The nose lamp of a crop-spraying drone holds two headlights and a camera. Design its front housing. The datum is the front face of the bracket that closes it behind: z forward, x sideways, y up from the lamp's middle.

- Bracket outline: a slot shape 98 x 32 mm, with a raised middle that narrows from x = ±36 at y = 6 to x = ±23 at y = 21. Two 10 mm bosses on it, at x = ±18, y = 0, reach forward to z = 6 and back the circuit board.
- Circuit board: 86 x 22 x 1.6 mm, corners rounded to 7 mm radius, back face at z = 6. Screws of 2.9 mm come from behind through bracket and board at x = ±18, y = 0.
- Lenses at x = ±33: an 18 mm barrel looks out, and a 20.4 mm flange seats at z = 19.
- Camera at the centre: a 19 mm square body seats at z = 19, with a 14 mm barrel.
- Five thin leads enter at the bottom centre.
- Rain, spray mist and knocks; 2,000 a year.

Everything inside seats from behind, so the housing is an open-backed shell that one core can form. I mould it in PA6-GF30, which is stiff and takes thread-forming screws, with 2 mm walls and 2 degrees of draft. The shell is 21 mm deep, which puts the inside of its front at z = 19, where lenses and camera seat.

The lens holes are 18.2 mm and stand in low 23 mm bezels; the camera's hole is 14.3 mm. All three parts are bonded in, which also seals the openings.

Two 6.2 mm bosses reach back from the front to z = 7.6, the board's front face, so the screws clamp the board between bracket and case, and it needs no fixings of its own. The bosses fit between the camera and the lens flanges, with about 1.7 mm to spare at the flange. Their pilot holes narrow from 2.3 to 2.1 mm.

A notch, 20 mm wide, in the lower edge lets the leads in and water out.

The model, in CadQuery:

```python
"""Lamp case."""

import math
import cadquery as cq

DRAFT = 1
BORE_DRAFT = 0.6
PILOT = {2.2: 1.75, 2.9: 2.3}  # holes for thread-forming screws
BOARD_T = 1.6
LAMP_W = 98
LAMP_H = 32
LAMP_DEPTH = 21
LAMP_WALL = 2
LAMP_X = 33
LAMP_LENS_D = 18
LAMP_CASE_SCREW = 18
LAMP_BOARD_Z = 6


def lean(length, angle=DRAFT):
    return length * math.tan(math.radians(angle))


def turned(r1, r2, start, end, points):
    """Cones from radius r1 at the start level to r2 at the end level."""
    cone = cq.Solid.makeCone(
        r1, r2, abs(end - start), cq.Vector(0, 0, start), cq.Vector(0, 0, math.copysign(1, end - start))
    )
    return cq.Workplane("XY").pushPoints(points).eachpoint(lambda loc: cone.moved(loc))


def peg(d, start, end, draft=0, points=((0, 0),)):
    """A round boss along the plane's normal; it narrows by the draft on its way."""
    return turned(d / 2, d / 2 - lean(abs(end - start), draft), start, end, points)


def bore(d, start, end, draft=0, points=((0, 0),)):
    """A round hole; it widens by the draft on its way."""
    return peg(d, start, end, -draft, points)


def lamp_body(inset, height):
    """The headlamp's outline, extruded with draft: two round ends and a raised middle."""
    ends = cq.Workplane("XY").slot2D(LAMP_W - 2 * inset, LAMP_H - 2 * inset).extrude(height, taper=2)
    middle = (
        cq.Workplane("XY")
        .polyline([(-36 + inset, 6), (36 - inset, 6), (23 - inset / 2, 21 - inset), (-23 + inset / 2, 21 - inset)])
        .close()
        .extrude(height, taper=2)
    )
    return ends.union(middle)


front = LAMP_DEPTH - LAMP_WALL
lenses = [(-LAMP_X, 0), (LAMP_X, 0)]
screws = [(-LAMP_CASE_SCREW, 0), (LAMP_CASE_SCREW, 0)]
notch = cq.Workplane("XY").center(0, -LAMP_H / 2).rect(20, 8).extrude(6, taper=5)

result = (
    lamp_body(0, LAMP_DEPTH)
    .faces(">Z")
    .edges()
    .fillet(1.5)
    .cut(lamp_body(LAMP_WALL, front))
    .union(turned(12, 11.4, front, LAMP_DEPTH + 1, lenses))
    .cut(bore(LAMP_LENS_D + 0.2, front, LAMP_DEPTH + 2, DRAFT, lenses))
    .cut(bore(14.3, front, LAMP_DEPTH + 1, DRAFT))
    .union(peg(6.2, front, LAMP_BOARD_Z + BOARD_T, DRAFT, screws))
    .cut(bore(PILOT[2.9] - 0.2, front - 0.5, 0, BORE_DRAFT, screws))
    .cut(notch)  # notch for the leads
)
```
